Holds the driven end of a gantry's cross screw. Datum: body end (y = 0), centre line, base (z = 0).

- Bed in the body: 41.25 wide, floor at z = 6; body walls end at z = 40. M4 screws from below at x ±15.5, y 30 and x ±8, y 45.
- Screw axis z = 38. Two 22 × 7 bearings start at y = 34; a cap with M3 screws at x ±14.5, z 29 and 47 stands 0.7 mm off the block's end at y = 50, and its 21.9 mm spigot reaches into the bore and holds them at y = 48.
- Lock nut 13 across flats, and a pulley with a 22 mm flange, lie between y = 4 and 29.
- A 9 mm belt at y = 17.5 runs to a pulley at x = 58, z = 17.5. The pulley's set screw is at y = 7.5.
- End plate at y = 0: M4 at x ±12.7, z 15; M3 at x ±24.5, z 45.5.
- Cover underside z = 54.5; M3 at x ±8.5, y 42.
- Thrust 1,015 N either way; 60 a year.

Screw and rail must lie in line, so the block locates by its sole and its 41.2 mm width, with 0.05 mm of play in the bed. The ears that carry the end plate's upper screws reach out over the body's walls but stay 0.5 mm above them, so they cannot lift the sole.

The bearings sit in a 22 mm bore against a shoulder opened to 19 mm, which touches only the outer ring. Thrust one way goes into that shoulder, the other way into the cap. In front of it a 25 mm bore clears the lock nut, and the pulley's flange by 1.5 mm.

The belt leaves sideways and downward. A notch from z = 13 upward opens that wall between y = 11 and 24.5; the belt's lower run passes more than 6 mm above its sill at the block's face. A 28 mm wide slot, open from top to sole, lets the belt drop in, and a 4.5 mm hole from the top reaches the set screw.

It is milled from 6061 bar; 60 a year would not repay a casting pattern and the same boring afterwards.

The model, in CadQuery:

```python
"""Bridge bearing block. The belt leaves through the wall at +x."""

import cadquery as cq

UP = (0, 0, 1)
DOWN = (0, 0, -1)
RIGHT = (1, 0, 0)
FRONT = (0, -1, 0)
BACK = (0, 1, 0)
PITCH = {3: 0.5, 4: 0.7}
RUN_OUT = 2  # pitches drilled beyond a blind thread


def pairs(x, ys, z):
    return [(side * x, y, z) for y in ys for side in (-1, 1)]


def both_sides(half):
    return half + [(-x, z) for x, z in reversed(half)]


BODY_W = 60
CHANNEL_W = 42
AXIS_Z = 38
COVER_UNDER = 54.5
COVER_SCREW_X, COVER_SCREW_Y = 8.5, 42
END_LOW, END_HIGH = (12.7, 15), (24.5, 45.5)
RAIL_Z = 6
BLOCK_L, BLOCK_PLAY, BLOCK_EARS, BLOCK_TOP_W = 50, 0.8, (56, 40.5, 49.5), 37
BLOCK_W = CHANNEL_W - BLOCK_PLAY
FIXED_OD = 22
FIXED_Y = 34
HUB_BORE, HUB_BORE_L, THROAT_D = 25, 30, 19
LEAD_IN = 0.5
CAP_SCREW = (14.5, 9)
BELT_Y = 17.5
SET_SCREW_OFF = 10
WINDOW_Y, WINDOW_W, WINDOW_R, WINDOW_SILL = (11, 24.5), 28, 6, 13
FOOT_SCREW = (8, 45)
BLOCK_SCREWS = pairs(15.5, [30], RAIL_Z) + pairs(FOOT_SCREW[0], [FOOT_SCREW[1]], RAIL_Z)
BLOCK_SECTION = both_sides([(BLOCK_W / 2, RAIL_Z), (BLOCK_W / 2, BLOCK_EARS[1]), (BLOCK_EARS[0] / 2, BLOCK_EARS[1]), (BLOCK_EARS[0] / 2, BLOCK_EARS[2]),
                            (BLOCK_TOP_W / 2, BLOCK_EARS[2]), (BLOCK_TOP_W / 2, COVER_UNDER)])
# (radius, y) from the hub's mouth through the throat to the bearing seat's mouth
BLOCK_BORE = [
    (0, 0),
    (HUB_BORE / 2 + LEAD_IN, 0),
    (HUB_BORE / 2, LEAD_IN),
    (HUB_BORE / 2, HUB_BORE_L),
    (THROAT_D / 2, HUB_BORE_L),
    (THROAT_D / 2, FIXED_Y),
    (FIXED_OD / 2, FIXED_Y),
    (FIXED_OD / 2, BLOCK_L - LEAD_IN),
    (FIXED_OD / 2 + LEAD_IN, BLOCK_L),
    (0, BLOCK_L),
]
# Tapped holes: their mouths, the way into the metal, diameter and depth of the thread
BLOCK_CAP = ([p for z in (-1, 1) for p in pairs(CAP_SCREW[0], [BLOCK_L], AXIS_Z + z * CAP_SCREW[1])], FRONT, 3, 8.2)
BLOCK_M4 = (pairs(END_LOW[0], [0], END_LOW[1]), BACK, 4, 7.4)
BLOCK_M3 = (pairs(END_HIGH[0], [0], END_HIGH[1]), BACK, 3, 6.2)
BLOCK_FEET = (BLOCK_SCREWS, UP, 4, 10.5)
BLOCK_COVER = (pairs(COVER_SCREW_X, [COVER_SCREW_Y], COVER_UNDER), DOWN, 3, 5.8)


def tapped_hole(d, depth):
    """A blind tapped hole that runs from the origin along +z."""
    r = d / 2
    core, deep = r - PITCH[d] / 2, depth + RUN_OUT * PITCH[d]
    return (
        cq.Workplane("XZ")
        .polyline([(0, 0), (r, 0), (r, depth), (core, depth), (core, deep), (0, deep + 0.6 * core)])
        .close()
        .revolve(360, (0, 0, 0), (0, 1, 0))
        .val()
    )


def tap(body, *patterns):
    """Cuts the tapped holes in the body."""
    for at, way, d, depth in patterns:
        hole = tapped_hole(d, depth)
        for p in at:
            place = cq.Plane(origin=p, xDir=RIGHT, normal=way).location
            body = body.cut(cq.Workplane(obj=hole.moved(place)))
    return body


def make_bearing_block():
    """The blank: its walls are still closed all round the belt's slot; the notch at +x is cut afterwards."""
    block = cq.Workplane("XZ").polyline(BLOCK_SECTION).close().extrude(-BLOCK_L)

    belt_window = (
        cq.Workplane("XY", origin=(0, sum(WINDOW_Y) / 2, RAIL_Z))
        .rect(WINDOW_W, WINDOW_Y[1] - WINDOW_Y[0])
        .extrude(COVER_UNDER)
        .edges("|Z")
        .fillet(WINDOW_R)
    )
    bore = (
        cq.Workplane("XY", origin=(0, 0, AXIS_Z))
        .polyline(BLOCK_BORE)
        .close()
        .revolve(360, (0, 0, 0), (0, 1, 0))
    )
    access = (
        cq.Workplane("XY", origin=(0, BELT_Y - SET_SCREW_OFF, COVER_UNDER))
        .circle(4.5 / 2)
        .extrude(-(COVER_UNDER - AXIS_Z - HUB_BORE / 2 + 0.5))
    )
    block = block.cut(belt_window).cut(bore)
    block = tap(block, BLOCK_CAP, BLOCK_M4, BLOCK_M3, BLOCK_FEET, BLOCK_COVER)
    return block.cut(access)


blank = make_bearing_block()
belt_notch = cq.Workplane("XY", origin=(0, WINDOW_Y[0], WINDOW_SILL)).box(
    BODY_W, WINDOW_Y[1] - WINDOW_Y[0], COVER_UNDER, centered=False
)

result = blank.cut(belt_notch)
```
